This part carries a gripper finger and connects it, through a dust plate, to the steel slide below. Heights count from the slide's top, which is 10 mm wide and has two M4 threads 13 mm apart, with 6 mm centring sleeves standing 2 mm out: the plate's top is at 2.2 mm, its window is 28.4 × 10.8 mm for 6 mm of travel lengthwise, and on it lies a 1.5 mm dust cover with a 22 × 10.4 mm opening, to be pressed down by a 1 mm thick rubber ring round this part; the lacquer on plate and cover adds 0.06 mm to these heights. The finger takes the same two M4 screws, each tightened to 2.9 kN, and the same kind of sleeve, 4 mm long, and loads the part along its travel with 193 N outward or 213 N inward, 80 mm above its top; 1,800 a year.

The joint to the slide decides the foot. I make it 21.6 × 10 mm, the slide's full width and nearly all that the cover's opening allows. With 5.8 kN in the two screws it stays shut to about 17.5 N m. The outward load asks 193 × 86.7 = 16.7 N m. The inward one asks 18.5, which is too much, so inside grip is limited to 75 mm fingers.

Above the stem, a pad of 23.6 × 15 mm starts at 4.55 mm. That leaves 0.85 mm over the bare dust cover and 0.79 mm once plate and cover are lacquered, so the ring is squeezed by about a fifth. The pad's top is at 6.7 mm.

It is milled from 7075-T6 flat bar, stem side first, and hard anodised; aluminium keeps the moving mass low. The sleeve seats are 2.2 mm deep below and 2.8 mm above, where a sleeve stands out 1.2 mm for the finger.

CAD program (CadQuery, mm):

```python
"""Intermediate jaw."""

import cadquery as cq

CLEAR = {2: 2.2, 2.5: 2.7, 3: 3.4, 4: 4.3, 5: 5.3}
LEAD_IN = 0.3
TOP_Z = 43
JAW_Z = 29
JAW_CORE = 10
FINGER_PITCH = 13
FINGER_SCREW = 4
FINGER_X = (-FINGER_PITCH / 2, FINGER_PITCH / 2)
JAW_H = 13.8
SLEEVE_SEAT_D = 6
PLATE_T = 2
PLATE_TOP_Z = TOP_Z + PLATE_T
SLIDER_T = 1.5
PAD_L, PAD_W, PAD_CORNER, PAD_EDGE, PAD_TOP_Z = 23.6, 15, 5.5, 0.4, 49.5
COVER_RING_ROOM = 0.85
PAD_T = PAD_TOP_Z - COVER_RING_ROOM - SLIDER_T - PLATE_TOP_Z
STEM_L, STEM_W, STEM_CORNER, STEM_EDGE = 21.6, JAW_CORE, 2, 0.2
STEM_Z = JAW_Z + JAW_H
STEM_SEAT_DEPTH, PAD_SEAT_DEPTH = 2.2, 2.8

height = PAD_TOP_Z - STEM_Z
fingers = [(x, 0) for x in FINGER_X]
mouth_d = SLEEVE_SEAT_D + 2 * LEAD_IN

stem = (
    cq.Workplane("XY")
    .rect(STEM_L, STEM_W)
    .extrude(height - PAD_T)
    .edges("|Z")
    .fillet(STEM_CORNER)
    .faces("<Z")
    .edges()
    .chamfer(STEM_EDGE)
)
pad = (
    cq.Workplane("XY", origin=(0, 0, height - PAD_T))
    .rect(PAD_L, PAD_W)
    .extrude(PAD_T)
    .edges("|Z")
    .fillet(PAD_CORNER)
    .faces(">Z")
    .edges()
    .chamfer(PAD_EDGE)
)

# Screw holes, with a sleeve seat at each end
jaw = (
    stem.union(pad)
    .faces(">Z")
    .workplane(origin=(0, 0, 0))
    .pushPoints(fingers)
    .hole(CLEAR[FINGER_SCREW])
    .faces(">Z")
    .workplane(origin=(0, 0, 0))
    .pushPoints(fingers)
    .cskHole(SLEEVE_SEAT_D, mouth_d, 90, depth=PAD_SEAT_DEPTH)
    .faces("<Z")
    .workplane(origin=(0, 0, 0))
    .pushPoints(fingers)
    .cskHole(SLEEVE_SEAT_D, mouth_d, 90, depth=STEM_SEAT_DEPTH)
)

result = jaw
```
